Please design the door that closes the left rear corner of the electrics cabinet and carries the machine's emergency stop.

It sits on a flat, upright face. Take the hinge axis as x = 0 and the door's mid-height, 974 mm above the floor, as y = 0. The opening runs from x = 30 to 147 and y = ±217; the face itself ends near x = 175. A foam seal, 8 wide, surrounds the opening and is 5 thick when pressed.

Two surface hinges at y = ±182 each have two M6 screws at x = 14, 28 apart. Two quarter-turn locks need a 22 mm hole each; their cams reach 42 mm and their knobs sweep a 34 mm circle. The stop button also has a 22 mm neck, a 40 mm head and contacts 30 x 40 behind. It must sit about 1.15 m up and take a hard slap. Rain and pressure washing are normal. One per machine, 25 a year.

A flat leaf is enough here: 3 mm S235, laser-cut and painted, 159 wide and 462 high. It overlaps the opening by 14 mm at the top, the bottom and the free edge, which covers the 8 mm seal.

The hinge screws go into self-clinching nuts in four 8.7 mm holes, because 3 mm of sheet is too thin for a good M6 thread.

The locks sit at x = 116, level with the hinges. Their 42 mm cams then reach 11 mm behind the opening's edge, and they pull the seal down near both ends of the door.

The button goes at x = 76, 175 above the middle, which is 1,149 mm from the floor. Its contacts pass through the opening. The lock's cam holds only against a pull, so a slap is borne by the upper hinge and by the seal round the top of the opening. Both are close, so it hardly bends the leaf, though it presses the foam down further. The price is a gap of only about 3.6 mm between the button's head and the turning lock knob. All three 22.3 mm holes are alike.

The model, in CadQuery:

```python
"""Left corner door."""

import cadquery as cq

SIDES = 1, -1
SHEET = 3
CLINCH_HOLE = 8.7  # self-clinching nut M6
WIDTH, HEIGHT, HINGES, LOCK = 161, 462, 182, 116
SEAL_T = 5
HINGE_SCREWS = (14, (-14, 14))
LOCK_D, STOP_BUTTON = 22, (76, 175)

hinge_holes = [(HINGE_SCREWS[0], s * HINGES + y) for s in SIDES for y in HINGE_SCREWS[1]]
lock_holes = [(LOCK, s * HINGES) for s in SIDES]

result = (
    cq.Workplane("XY", origin=(0, 0, SEAL_T))
    .center((2 + WIDTH) / 2, 0)
    .rect(WIDTH - 2, HEIGHT)
    .extrude(SHEET)
    .edges("|Z")
    .fillet(5)
    .faces(">Z")
    .workplane(origin=(0, 0, 0))
    .pushPoints(hinge_holes)
    .hole(CLINCH_HOLE)
    .faces(">Z")
    .workplane(origin=(0, 0, 0))
    .pushPoints([*lock_holes, STOP_BUTTON])
    .hole(LOCK_D + 0.3)
)
```
